In a magnetic brake, a steel arc with magnets swings through 6.5° to change the drag. Your part is the pin that it swings on, standing out from one side of the frame.

Datum: the inner face of a 4 mm frame plate, which has an 8.4 mm hole for a stock M8 × 16 screw from the far side. The arc's eye is 20 mm wide with a 10 mm reamed bore, and its near side must stay 31 mm from the datum. Sideways play of about 1 mm in total is fine. Beyond the arc there is 38 mm of free space, up to a belt.

The arc must come off toward the free end for service, without disturbing the pin. Allow 150 N across the pin at the arc. Dry, warm air inside a cover. 300 a year.

A stepped pin does the job. Its 20 mm foot stands squarely on the thin plate and is tapped M8, 20 mm deep, so the stock screw engages over 12 mm.

The foot runs out to 30.5 mm, where a shoulder sets the arc's place. From there the journal is 9.94 mm, which gives 0.06 mm of play in the reamed eye. A groove for an 8 mm retaining clip starts 21 mm beyond the shoulder. The 20 mm eye so has 0.5 mm on each side, and the arc comes off once the clip is pulled.

Strength is no concern. At the shoulder, 150 N × 10.5 mm / 96 mm³ = 16 MPa. I therefore choose the material for the lathe: free-cutting steel. Foot, journal and groove are turned from bar in one setting, which keeps the journal square to the foot. Zinc plating protects it.

The model, in CadQuery:

```python
"""Arc pivot."""

import cadquery as cq

COLUMN_W = 100
COLUMN_X = 125
GAP = 2 * COLUMN_X - COLUMN_W
SIDE_T = 4
INNER = GAP / 2 - SIDE_T
FLY_X = 30
CLIP_D, CLIP_W, CLIP_END = 8, 1.05, 4  # groove for a DIN 6799 clip
ARC_W = 20


def turned(*profile):
    """A round body about z from its half section (r, z)."""
    return cq.Workplane("XZ").polyline(profile).close().revolve(360, (0, 0, 0), (0, 1, 0))


grooved = True

r, shoulder = 4.97, INNER - FLY_X - ARC_W / 2 - 0.5
clip = shoulder + ARC_W + 1
groove, end = [(r, clip), (CLIP_D / 2, clip), (CLIP_D / 2, clip + CLIP_W), (r, clip + CLIP_W)] * grooved, clip + CLIP_END

result = turned((4, 0), (10, 0), (10, shoulder), (r, shoulder), *groove, (r, end - 0.5), (r - 0.5, end), (0, end), (0, 20), (4, 20))
```
